Background: the upper of two plates, 30 mm apart, that form the centre of a six-rotor drone. Origin at the centre, nose towards +y.

- It closes six arm clamps centred 98.5 mm out, every 60 degrees from +x. Each offers four M3 threads, 28 mm apart radially and 32 mm across.
- In the middle of each clamp is a lock screw with a 6 mm washer. It must be driven and lifted out with the plate in place.
- M3 spacers at (±57, 0) and (±10, −129).
- Camera plates, 2 mm thick, at x = ±10.65, with 6 mm tenons at y = 102.75 and 115.25.
- Flight controller: 30.5 mm M3 square at the centre.
- Three battery plugs at x = −20, 0 and 20, y = −109: openings 9 × 22.5 mm, long along y, M2.5 screws 33.5 mm apart.
- 25 mm battery straps; cables rising from below.
- Arm bending up to 13 N m a clamp, shared with the lower plate.
- 150 needed yearly, within 150 mm of the centre.

With the lower plate 30 mm away, the two work as a deep section, so this one can be 2 mm phenolic laminate, routed in one outline.

The lock screws decide the six round windows. At 24 mm they pass the 6 mm washer, a key and fingertips, and still leave over 7 mm of laminate to the clamp screws. The lock screw therefore bears on the clamp and never on the plate.

Laminate this thin holds no useful thread, so the battery plugs get 4.2 mm holes for pressed-in M2.5 nuts, beside the plugs' 9 × 22.5 mm windows. Strap slots are 31 mm long for 25 mm straps, and four 22 mm holes let cables up.

The camera slots have 0.25 mm of play and relieved ends for square tenons. All M3 holes are 3.2 mm.

The part in build123d (millimetres):

```python
"""Top plate."""

import math
from build123d import *

ARM_ANGLES = range(0, 360, 60)
PLATE_T = 2
M3_CLEAR = 3.2
PRESS_HOLE_D = 4.2
HUB_R, HUB_END_W, HUB_CORNER_R = 121, 36, 1.5
WAIST, FLANK_ANGLE, WAIST_FILLET = 102, 18, 30
SHOULDER_Y = 113.5
TAB_W, NOSE_Y, NOSE_CORNER_R = 60, 123.5, 2
TAIL_ROOT_W, TAIL_W, TAIL_Y, TAIL_CHAMFER = 62, 57.5, -133.5, 3
NOTCH_X, NOTCH_Y = 35.5, 110  # a notch lies between each tab and the shoulder beside it
ROOT_R, ROOT_WINDOW_D = 98.5, 24
ROOT_SCREWS_ALONG, CLAMP_SCREWS_ACROSS = 28, 32
STACK = 30.5
CENTRE_SLOT = (8, 32)
WIDE_SLOT, WIDE_SLOT_X, WIDE_SLOT_R = (8, 30), 32, 2.5
ROW_Y = 42  # of the strap slots and the cable holes
STRAP_SLOT, STRAP_SLOT_X = (5, 31), 18
SIDE_SLOT, SIDE_SLOT_X = (6, 31), 79
CABLE_HOLE_D, CABLE_HOLE_X = 22, 49
CROSS_X, CROSS_Y = 57, 77
CROSS_FROM, CROSS_TO, CROSS_SHORT_TO = 9.5, 16.5, 15
NOSE_HOLE = (16, 119)
PLUG_WINDOW, PLUG_CORNER_R, PLUG_PITCH, PLUG_Y, PLUG_SCREWS = (9, 22.5), 1.2, 20, -109, 33.5  # for panel-mounted battery plugs
TAIL_SPACER = (10, -129)
CAMERA_GAP, CAMERA_Y = 19.3, 109
TENON_L, TENON_PITCH = 6, 12.5
TENON_PLAY = 0.25
RELIEF_W, RELIEF_L = 1.6, 4.2


def turned(x, y, angle):
    c, s = math.cos(math.radians(angle)), math.sin(math.radians(angle))
    return x * c - y * s, x * s + y * c


def pair(x, y):
    return [(x, y), (-x, y)]


def four(x, y):
    return [(x, y), (-x, y), (-x, -y), (x, -y)]


CLAMP_SCREWS = four(ROOT_SCREWS_ALONG / 2, CLAMP_SCREWS_ACROSS / 2)
ROOTS = [turned(ROOT_R, 0, a) for a in ARM_ANGLES]
ROOT_SCREWS = [turned(ROOT_R + x, y, a) for a in ARM_ANGLES for x, y in CLAMP_SCREWS]
SPACERS = pair(CROSS_X, 0) + pair(*TAIL_SPACER)
PLUGS = [(k * PLUG_PITCH, PLUG_Y) for k in (-1, 0, 1)]
PRESS_NUTS = [(x, y + k * PLUG_SCREWS / 2) for x, y in PLUGS for k in (-1, 1)]
CHEEKS = pair((CAMERA_GAP + PLATE_T) / 2, CAMERA_Y)
MORTISES = [(x, y + k * TENON_PITCH / 2) for x, y in CHEEKS for k in (-1, 1)]
SPARE_HOLES = four(STACK / 2, STACK / 2) + pair(*NOSE_HOLE) + [(0, CROSS_Y)]
CROSS_SLOTS = [((0, CROSS_Y), a, CROSS_TO) for a in (0, 90, 180, 270)] + [
    ((x, 0), a, CROSS_SHORT_TO if a == inward else CROSS_TO) for x, inward in ((CROSS_X, 180), (-CROSS_X, 0)) for a in (0, 90, 180, 270)]


def corners_at(sketch, points):
    return [min(sketch.vertices(), key=lambda v: math.dist((v.X, v.Y), p)) for p in points]


def hub_outline():
    """Six arm ends with hollow flanks between them, and a notched tab at nose and tail."""
    flank, half = math.tan(math.radians(FLANK_ANGLE)), math.radians(30)
    run = (HUB_R * math.cos(half) + HUB_END_W / 2 * math.sin(half) - WAIST) / (math.cos(half) - flank * math.sin(half))
    hollow = (HUB_R - run, HUB_END_W / 2 + run * flank)
    hollows = [hollow, turned(hollow[0], -hollow[1], 60)]
    ends = [(HUB_R, HUB_END_W / 2), turned(HUB_R, -HUB_END_W / 2, 60)]
    shoulder = [(2 * (HUB_R - SHOULDER_Y * math.cos(half)), SHOULDER_Y), (NOTCH_X, SHOULDER_Y)]
    quarter = [ends[0], *hollows, ends[1], *shoulder, (NOTCH_X, NOTCH_Y)]
    tail = [(TAIL_W / 2, TAIL_Y), (TAIL_ROOT_W / 2, -NOTCH_Y)]
    right = [*tail, *[(x, -y) for x, y in reversed(quarter)], *quarter, (TAB_W / 2, NOTCH_Y), (TAB_W / 2, NOSE_Y)]
    with BuildSketch() as outline:
        Polygon(*right, *[(-x, y) for x, y in reversed(right)], align=None)
        for tab_x, y in ((TAB_W / 2, NOTCH_Y), (TAIL_ROOT_W / 2, -NOTCH_Y)):
            with Locations(*pair((tab_x + NOTCH_X) / 2, y)):
                Circle((NOTCH_X - tab_x) / 2, mode=Mode.SUBTRACT)
        fillet(corners_at(outline, [p for point in hollows for p in four(*point)]), WAIST_FILLET)
        fillet(corners_at(outline, [p for point in ends + shoulder for p in four(*point)]), HUB_CORNER_R)
        fillet(corners_at(outline, pair(TAB_W / 2, NOSE_Y)), NOSE_CORNER_R)
        chamfer(corners_at(outline, pair(*tail[0])), TAIL_CHAMFER)
    return outline.sketch


def long_slot(size):
    with BuildSketch() as slot:
        SlotOverall(size[1], size[0], rotation=90)
    return slot.sketch


def screw_slot(start, end):
    """A slot for an M3 screw along x, between two distances from the origin."""
    with BuildSketch() as slot:
        with Locations(((start + end) / 2, 0)):
            SlotCenterToCenter(end - start, M3_CLEAR)
    return slot.sketch


def mortise():
    """The slot for a camera plate's tenon, relieved at both ends for its square corners."""
    with BuildSketch() as slot:
        Rectangle(PLATE_T + TENON_PLAY, TENON_L + TENON_PLAY)
        with GridLocations(0, TENON_L + TENON_PLAY - RELIEF_W, 1, 2):
            SlotOverall(RELIEF_L, RELIEF_W)
    return slot.sketch


def plug_window():
    with BuildSketch() as window:
        SlotOverall(PLUG_WINDOW[1], PLUG_WINDOW[0], rotation=90)
        Rectangle(PLUG_WINDOW[0], PLUG_WINDOW[1] / 2, align=(Align.CENTER, Align.MAX))
        fillet(window.vertices().group_by(Axis.Y)[0], PLUG_CORNER_R)
    return window.sketch


def centre_plate():
    """What the top and the bottom plate have in common."""
    with BuildSketch() as plate:
        add(hub_outline())
        with Locations(*ROOT_SCREWS, *SPACERS):
            Circle(M3_CLEAR / 2, mode=Mode.SUBTRACT)
        with Locations(*four(SIDE_SLOT_X, ROW_Y)):
            add(long_slot(SIDE_SLOT), mode=Mode.SUBTRACT)
        with Locations(*MORTISES):
            add(mortise(), mode=Mode.SUBTRACT)
    return plate.sketch


with BuildPart() as plate:
    extrude(centre_plate(), PLATE_T)
    with BuildSketch():
        add(long_slot(CENTRE_SLOT))
        with Locations(*ROOTS):
            Circle(ROOT_WINDOW_D / 2)
        with Locations(*four(CABLE_HOLE_X, ROW_Y)):
            Circle(CABLE_HOLE_D / 2)
        with Locations(*four(STRAP_SLOT_X, ROW_Y)):
            add(long_slot(STRAP_SLOT))
        with Locations(*pair(WIDE_SLOT_X, 0)):
            RectangleRounded(*WIDE_SLOT, WIDE_SLOT_R)
        for centre, angle, end in CROSS_SLOTS:
            with Locations(Location(centre, angle)):
                add(screw_slot(CROSS_FROM, end))
        with Locations(*PLUGS):
            add(plug_window())
    extrude(amount=PLATE_T, mode=Mode.SUBTRACT)
    with Locations(*SPARE_HOLES):
        Hole(M3_CLEAR / 2)
    with Locations(*PRESS_NUTS):
        Hole(PRESS_HOLE_D / 2)

result = plate.part
```
